Each breathing-line port on a painted faceplate gets a white ring that sets it off and keeps the port's hexagon from scratching the paint. Two per product, 1,200 a year.

From the faceplate's front as datum: the port's M8 shank goes through the ring, then through the plate and the wall behind it, which are 3.5 mm together without the ring, and takes a nut 2 mm thick. The shank is 11 mm long. The port's hexagon is 10 mm across flats and 4 mm high, and clamps the ring. At least 2 mm of it must stand clear for a spanner. Stay within 24 mm diameter, as other fittings are near. Nurses wipe the area with disinfectant many times a day.

White acetal stands most disinfectants, though not strong chlorine bleach, needs no paint and turns cleanly from rod, so the ring is a single lathe part.

It is 16 mm across and 4 mm high, with an 8.2 mm bore for the M8 shank. The hexagon bears on a 2.5 mm floor. With the 3.5 mm behind it and the nut, that uses 8 of the shank's 11 mm.

A recess 1.5 mm deep hides the hexagon's foot. Its corners measure 11.5 mm, so I bore the recess to 12 mm and the port can still be turned in it. The other 2.5 mm of hexagon stand out for the spanner. A 1 mm chamfer round the outside leaves no sharp edge for a cloth to catch.

The model, in CadQuery:

```python
"""Small collar. The white ring round an air port; the port's hexagon stands out of it for the spanner."""

import math
import cadquery as cq

NIPPLE_M = 8
PORT_HEAD = (10, 4)
SMALL_COLLAR = 16
COLLAR_H, COLLAR_SEAT = 4, 2.5


def over_corners(across):
    return across / math.cos(math.radians(30))


def collar_recess(head):
    """The next drill in steps of 0.5 that clears a port's hexagon."""
    return math.ceil(2 * over_corners(head[0]) + 0.5) / 2


d = SMALL_COLLAR
head = PORT_HEAD

result = (
    cq.Workplane("XY")
    .circle(d / 2)
    .extrude(COLLAR_H)
    .faces(">Z")
    .edges()
    .chamfer(1)
    .faces(">Z")
    .workplane()
    .cboreHole(NIPPLE_M + 0.2, collar_recess(head), COLLAR_H - COLLAR_SEAT)
)
```
